Design the turning ring that drives a vehicle's wheel hub and houses its inner bearing; 1,000 are needed a year. Stations run outward from the inner face of the mounting flange. Three fixed planets (27 teeth, module 1.5, 20°) on a radius of 33.75 mm fill 56.2 to 76.2 and give 184 N m at the peak. The bearing, 140 mm outside, lies at 38 to 54 and brings 4.6 kN; a seal of 140 × 7.5 mm starts at 30, and the fixed frame's foot ends at 29; its posts, 100 mm across, run on inside the teeth to 80.4. A hub cover meets the ring at 90 with a 117.94 mm spigot, 8 mm long, and ten M6 screws on a 142 mm circle. The rim's 160 mm bore surrounds it. Oil must drain at the bottom, also from the bearing's side, through an M8 × 1 plug with a 12 mm head that stands 4 mm off its seat.

The planets reach 33.75 + 20.25 = 54 mm, which makes 72 teeth. Each planet pushes with 184 / 0.054 / 3 = 1.14 kN, and the flanks see about 450 MPa. 42CrMo4 bought at 30 HRC bears that, so nothing is quenched after cutting.

The ring is turned from tube. Its bores, 118 mm outside the teeth and 132 mm inside, are both larger than the tooth roots, so a broach passes straight through. The teeth run from 55.5 to 76.5, past both ends of the planets. The bearing and cover seats are ground with the ring held by its teeth, which keeps all three true.

The outside is 156 mm: 8 mm of wall round the bearing, and 2 mm clear of the rim. The drain plug's seat is sunk to a radius of 74, so its head ends flush at 78. A 4 mm hole parallel to the axis brings oil to it from the bearing's side, and oil from the planets runs there through the tooth gaps.

The part in build123d (millimetres):

```python
"""Hub ring gear."""

import math
from build123d import *

EDGE, LEAD = 0.5, 1  # chamfer on an edge; chamfer that leads a seat or seal in
TIGHT = 0.02  # off a bore that grips a ring, pin or shank, N7
PITCH = {2: 0.4, 2.5: 0.45, 3: 0.5, 4: 0.7, 5: 0.8, 6: 1, 12: 1.75}  # ISO 261 coarse
DRILL_POINT = 140
PLUG_THREAD = 8
PLUG_PITCH = 1
WALL_Z = (34, 55)
RING_TEETH = 72
PRESSURE_ANGLE, BACKLASH = 20, 0.04  # off each tooth
MODULE_2 = 1.5
WASHER_T = 1
PLANET_2_W = 20
TEETH_2_Z = (WALL_Z[1] + WASHER_T / 2, WALL_Z[1] + PLANET_2_W + 1.5 * WASHER_T)
HUB_D, HUB_Z = 156, (30, 90)
DRAIN_Z, DRAIN_SEAT, DRAIN_WAY = 64, (13, 74), (4, 63)  # the hub's drain; its seat and its way from the main bearing, each a diameter and a radius
MAIN_BEARING, MAIN_BEARING_Z = (110, 140, 16), 38  # 71822
MAIN_SHOULDER_D = 132
COVER_SPIGOT_D = 118
COVER_SCREW = 6
COVER_SCREWS = 10
COVER_PCD = 142
COVER_TAP = 10


def polar(radius, angle):
    return radius * math.cos(math.radians(angle)), radius * math.sin(math.radians(angle))


def circle_of(pcd, count, start=0):
    return [polar(pcd / 2, start + 360 * k / count) for k in range(count)]


COVER_HOLES = circle_of(COVER_PCD, COVER_SCREWS)
UP, DOWN = (Align.CENTER, Align.CENTER, Align.MIN), (Align.CENTER, Align.CENTER, Align.MAX)


def half_section(profile):
    """A turned piece's half section through (diameter, z) corners; a third number chamfers that corner, or rounds it if negative."""
    with BuildSketch() as sketch:
        with BuildLine():
            Polyline(*[(p[0] / 2, p[1]) for p in profile], close=True)
        make_face()
        for d, z, size in (p for p in profile if len(p) == 3):
            corner = sketch.vertices().sort_by_distance((d / 2, z))[0]
            chamfer(corner, size) if size > 0 else fillet(corner, -size)
    return Plane.XZ * sketch.sketch


def drilled_depth(size, depth, pitch=None):
    """A blind thread is drilled on for the tap's lead."""
    return depth + 1.6 * (pitch or PITCH[size])


def tapped_hole(size, depth, flat=False):
    """The room of a blind tapped hole, from z = 0 down."""
    core, deep = size - PITCH[size], drilled_depth(size, depth)
    point = 0 if flat else core / 2 / math.tan(math.radians(DRILL_POINT / 2))
    with BuildPart() as hole:
        revolve(half_section([(0, 0), (size, 0), (size, -depth), (core, -depth), (core, -deep), (0, -deep - point)]), axis=Axis.Z)
    return hole.part


def facing(z, points, way=1):
    """Places at station z that look outward along the axis (way 1) or back toward the flange (way -1)."""
    return [Location((x, y, z), (0 if way > 0 else 180, 0, 0)) for x, y in points]


def radial(z, radius, way=1):
    """A place above (way 1) or below the axis that looks outward."""
    return Location((0, way * radius, z), (-90 * way, 0, 0))


def gear_outline(module, teeth, inside=False):
    """Involute teeth with one on +x; inside: the hole of a ring gear. Tips are left long for the blank to trim."""
    pitch_r, angle = module * teeth / 2, math.radians(PRESSURE_ANGLE)
    base_r = pitch_r * math.cos(angle)
    low, high = (pitch_r - 1.1 * module, pitch_r + 1.25 * module) if inside else (pitch_r - 1.25 * module, pitch_r + 1.1 * module)
    involute = lambda a: math.tan(a) - a
    thick = math.pi * module / 2 + (BACKLASH if inside else -BACKLASH)
    half = lambda r: math.degrees(thick / 2 / pitch_r + involute(angle) - involute(math.acos(min(base_r / r, 1))))
    start, step = max(base_r, low), 360 / teeth
    with BuildSketch() as sketch:
        with BuildLine():
            for k in range(teeth):
                at = lambda r, side, tooth=k: polar(r, tooth * step + side * half(r))
                for side in (-1, 1):
                    ThreePointArc(at(start, side), at((2 * start + high) / 3, side), at(high, side))
                    if start > low:
                        Line(at(low, side), at(start, side))
                Line(at(high, -1), at(high, 1))
                Line(at(low, 1), at(low, -1, k + 1))
        make_face()
    return sketch.sketch


def tip_d(module, teeth, inside=False):
    return module * (teeth + (-2 if inside else 2))


HUB_RING = [(HUB_D, HUB_Z[0], LEAD), (HUB_D, HUB_Z[1], EDGE), (COVER_SPIGOT_D, HUB_Z[1], LEAD), (COVER_SPIGOT_D, TEETH_2_Z[1], -EDGE),
            (tip_d(MODULE_2, RING_TEETH, True), TEETH_2_Z[1], EDGE), (tip_d(MODULE_2, RING_TEETH, True), TEETH_2_Z[0], EDGE), (MAIN_SHOULDER_D, TEETH_2_Z[0], -EDGE),
            (MAIN_SHOULDER_D, MAIN_BEARING_Z + MAIN_BEARING[2]), (MAIN_BEARING[1] - TIGHT, MAIN_BEARING_Z + MAIN_BEARING[2], -EDGE), (MAIN_BEARING[1] - TIGHT, HUB_Z[0], LEAD)]
DRAIN_TAP, DRAIN_DEPTH = 8.5, 14

with BuildPart() as ring:
    revolve(half_section(HUB_RING), axis=Axis.Z)
    extrude(gear_outline(MODULE_2, RING_TEETH, inside=True), amount=HUB_Z[1], dir=(0, 0, 1), mode=Mode.SUBTRACT)
    with Locations(*facing(HUB_Z[1], COVER_HOLES)):
        add(tapped_hole(COVER_SCREW, COVER_TAP), mode=Mode.SUBTRACT)
    with Locations(radial(DRAIN_Z, DRAIN_SEAT[1], -1)):  # the drain lies under the rim
        Cylinder(DRAIN_SEAT[0] / 2, HUB_D / 2 - DRAIN_SEAT[1], align=UP, mode=Mode.SUBTRACT)
        Cylinder(PLUG_THREAD / 2, DRAIN_TAP, align=DOWN, mode=Mode.SUBTRACT)
        Cylinder((PLUG_THREAD - PLUG_PITCH) / 2, DRAIN_DEPTH, align=DOWN, mode=Mode.SUBTRACT)
    with Locations((0, -DRAIN_WAY[1], TEETH_2_Z[0])):
        Cylinder(DRAIN_WAY[0] / 2, DRAIN_Z - TEETH_2_Z[0], align=UP, mode=Mode.SUBTRACT)

result = ring.part
```
